Design the body of an ionizer bar. It carries everything and forms the earthed side of the field along the needles. Heights are from its back face, widths from its centreline.

- Back: heads of M5 bolts (ISO 4017, 8 mm across flats, 3.5 mm high) slide along the full length and must not turn.
- Front: a plastic cartridge slides in endways. It is 16.6 mm wide from height 8.5 to 23.6, 14.8 mm wide up to 25.7, and 19.8 mm wide beyond.
- Ends, 284 mm apart: caps with a 20.4 mm wide opening, each held by two 2.9 mm tapping screws at height 4.5, 7 mm either side. A cable pull loads the pair at one end with 220 N.
- Earth: an M3 x 4 screw through 1 mm of tag and washer, on the centreline 3.2 mm from one end, at height 8.5.

Indoor use, 0 to 50 °C. We need 3,000 a year.

The section is constant and the part must conduct, so I extrude it in 6063-T6: 3,000 lengths of 284 mm are about 850 m a year. It is then sawn, drilled, tapped and anodised, with the earth seat masked because anodising insulates.

The bolt slot is 8.4 mm wide and 4 mm deep behind a 5.4 mm mouth. An M5 head slides in it, but its corners cannot turn.

The side walls are 1.5 mm thick and stand 17.0 mm apart, 0.2 mm clear of the cartridge on each side. Hooks 0.9 mm deep at the front hold it in.

The screw ports are 2.3 mm bores running the full length, so cap screws cut their own thread at either end. Each opens inward through a 1.4 mm slit, which keeps the section free of closed hollows.

The floor above the slot is 3 mm thick. The earth screw gets 3 mm of thread there and ends level with the slot's roof, clear of sliding bolt heads.

The model, in CadQuery:

```python
"""Housing."""

import cadquery as cq

WIDTH = 20
EDGE_R = 0.4
HOUSING_LENGTH, HOUSING_DEPTH, WALL, BACK_R = 284, 25.5, 1.5, 3
SLOT_MOUTH, SLOT_WIDTH, SLOT_DEPTH = 5.4, 8.4, 4  # takes ISO 4017 M5 heads
FLOOR_Y, HOOK = 8.5, 0.9
SCREW_Y, SCREW_Z, SCREW_PORT_D, PORT_SLIT = 4.5, 7, 2.3, 1.4  # lengthwise screw ports
SCREW_D = 3
EARTH_X = -138.8
INSIDE_Z = WIDTH / 2 - WALL
SCREW_PORTS = [(SCREW_Y, side * SCREW_Z) for side in (1, -1)]
HOUSING_HALF = [
    (WALL + SLOT_DEPTH, SLOT_WIDTH / 2, EDGE_R), (WALL, SLOT_WIDTH / 2, EDGE_R),
    (WALL, SLOT_MOUTH / 2, EDGE_R), (0, SLOT_MOUTH / 2, EDGE_R), (0, WIDTH / 2, BACK_R),
    (HOUSING_DEPTH, WIDTH / 2, EDGE_R), (HOUSING_DEPTH, INSIDE_Z - HOOK, EDGE_R),
    (HOUSING_DEPTH - WALL, INSIDE_Z - HOOK, EDGE_R), (HOUSING_DEPTH - WALL, INSIDE_Z, EDGE_R),
    (SCREW_Y + 2, INSIDE_Z, EDGE_R), (SCREW_Y + 0.9, SCREW_Z + PORT_SLIT / 2, 0),
    (SCREW_Y + 0.9, SCREW_Z - PORT_SLIT / 2, 0), (SCREW_Y + 2, SLOT_WIDTH / 2 + WALL, EDGE_R),
    (FLOOR_Y, SLOT_WIDTH / 2 + WALL, 1)]


def section(half):
    """A symmetric outline with rounded corners, from its half."""
    corners = half + [(y, -z, r) for y, z, r in reversed(half)]
    points = [(y, z) for y, z, r in corners]
    outline = cq.Sketch().polygon(points + points[:1])
    for y, z, r in corners:
        if r:
            outline.reset().vertices(cq.selectors.NearestToPointSelector((y, z, 0))).fillet(r)
    return outline.reset()


def housing_section():
    return section(HOUSING_HALF).push(SCREW_PORTS).circle(SCREW_PORT_D / 2, mode="s").reset()


housing = (
    cq.Workplane("YZ", origin=(-HOUSING_LENGTH / 2, 0, 0))
    .placeSketch(housing_section())
    .extrude(HOUSING_LENGTH)
)

# earth thread
earth_hole = (
    cq.Workplane("XZ", origin=(EARTH_X, FLOOR_Y, 0))
    .circle(SCREW_D / 2)
    .extrude(FLOOR_Y)
)

result = housing.cut(earth_hole)
```
